A pool cleaner's debris basket has a window in each end wall, and this part holds a 0.3 mm polyester mesh, 122 mm high and 64 mm wide at half height, across it while water flows outward with up to 0.07 bar. The wall is 2.2 mm thick; its window is 126 mm high and 68 mm wide at half height, with sides that lean out 2° toward the top and 3 mm corners. It must go in from inside the basket by hand, come out again if the mesh tears, and let no sand past the mesh's edge; 100,000 a year, from a mould without side slides.

Moulding the PP frame directly onto the mesh seals the edge without glue: 4 mm of mesh is embedded all round, leaving an opening of 56 × 114 mm.

A flange 2.2 mm thick laps the window by 4 mm on the inside. The water's pressure, up to 0.007 × 56 × 114 = 45 N on a clogged mesh, pushes it against the wall, so the snaps carry none of it. A rim enters the window with 0.15 mm of play and centres the frame.

The mesh lies on the inner face. One upright and two cross bars, 2.4 mm wide, back it on the outflow side, so no free field is larger than about 27 × 40 mm.

Four barbs, 8 mm wide, catch the wall's outside by about 0.7 mm and can be pressed back. Slots in the flange let the mould reach their undersides without slides, but left open they would pass fine sand through gaps of 0.2 mm there, which the rim's play can widen to nearly 0.4 mm on one side. So a patch of PP film, 12 × 5 × 0.5 mm, is welded over each of the four slots on the flange's inner face after moulding. It laps the slot, 9.2 × 2.2 mm, by 1.4 mm all round, and the water's pressure pushes it against the flange. The program draws the patches in one with the frame.

CAD program (FreeCAD, mm):

```python
"""Short filter frame."""

import math

import FreeCAD as App
import Part
from FreeCAD import Vector

DRAFT = 1
BASKET_DRAFT = 2
BASKET_WALL = 2.2
WINDOW_H = 126
SHORT_WINDOW = 68
PANEL_T, MESH_T, PANEL_RIM = 2.2, 0.3, 6
PATCH_SIZE, PATCH_T = (12, 5), 0.5  # PP film


def pads(z, spots, length, width):
    faces = []
    for x, y in spots:
        x0, x1 = x - length / 2, x + length / 2
        y0, y1 = y - width / 2, y + width / 2
        corners = [Vector(x0, y0, z), Vector(x1, y0, z), Vector(x1, y1, z), Vector(x0, y1, z)]
        faces.append(Part.Face(Part.makePolygon(corners + corners[:1])))
    return faces


def extruded(faces, height):
    return [face.extrude(Vector(0, 0, height)) for face in faces]


def drafted(z, spots, length, width, height, draft=DRAFT):
    """Prisms on the pads that narrow as they leave them."""
    inset = height * slope(draft)
    bottoms = pads(z, spots, length, width)
    tops = pads(z + height, spots, length - 2 * inset, width - 2 * inset)
    return [Part.makeLoft([b.OuterWire, t.OuterWire], True, True) for b, t in zip(bottoms, tops)]


def slope(angle):
    return math.tan(math.radians(angle))


def window(z, width, height, grow=0):
    h, lean = WINDOW_H / 2 + grow, WINDOW_H / 2 * slope(BASKET_DRAFT)
    w, r = width / 2 + grow, max(3 + grow, 1)
    corners = [Vector(-w + lean, -h, z), Vector(w - lean, -h, z), Vector(w + lean, h, z), Vector(-w - lean, h, z)]
    prism = Part.Face(Part.makePolygon(corners + corners[:1])).extrude(Vector(0, 0, height))
    return prism.makeFillet(r, [e for e in prism.Edges if e.BoundBox.ZLength > height / 2])


def barb_spots(width):
    return [(sx * width / 4, sy) for sx in (1, -1) for sy in (1, -1)]


def barb_windows(width):
    """Where the mould reaches through the flange to the barbs."""
    spots = [(x, s * (WINDOW_H / 2 + 0.85)) for x, s in barb_spots(width)]
    return drafted(-PANEL_T, spots, 9.2, 2.2, PANEL_T + BASKET_WALL + 0.05)


def filter_mesh(width):
    return window(-PANEL_T, width, MESH_T, -2)


width = SHORT_WINDOW
bays = 2

edge = WINDOW_H / 2
frame = window(-PANEL_T, width, PANEL_T, 4)
frame = frame.fuse(window(0, width, BASKET_WALL, -0.15))
frame = frame.cut(window(0, width, BASKET_WALL, -2.15))
frame = frame.cut(window(-PANEL_T, width, PANEL_T, -PANEL_RIM))

ribs = pads(-PANEL_T, [(width * (k / bays - 0.5), 0) for k in range(1, bays)], 2.4, WINDOW_H - 8)
ribs += pads(-PANEL_T, [(0, s * WINDOW_H / 6) for s in (1, -1)], width - 7, 2.4)
frame = frame.multiFuse(extruded(ribs, PANEL_T)).removeSplitter()

barbs = []
for x, s in barb_spots(width):
    barb = [
        (edge - 1.6, 1),
        (edge - 0.15, 1),
        (edge - 0.15, BASKET_WALL + 0.05),
        (edge + 0.8, BASKET_WALL + 0.05),
        (edge + 0.8, BASKET_WALL + 0.6),
        (edge - 0.5, BASKET_WALL + 2.6),
        (edge - 1.5, BASKET_WALL + 2.6),
    ]
    points = [Vector(x - 4, s * y, z) for y, z in barb]
    barbs.append(Part.Face(Part.makePolygon(points + points[:1])).extrude(Vector(8, 0, 0)))
frame = frame.multiFuse(barbs).removeSplitter()

for prism in barb_windows(width):
    frame = frame.cut(prism)
frame = frame.cut(filter_mesh(width))

# Patches over the barbs' slots: not moulded, but welded on afterwards
patches = pads(-PANEL_T - PATCH_T, [(x, s * (edge + 0.85)) for x, s in barb_spots(width)], *PATCH_SIZE)
frame = frame.multiFuse(extruded(patches, PATCH_T)).removeSplitter()

result = frame
Part.show(result)
```
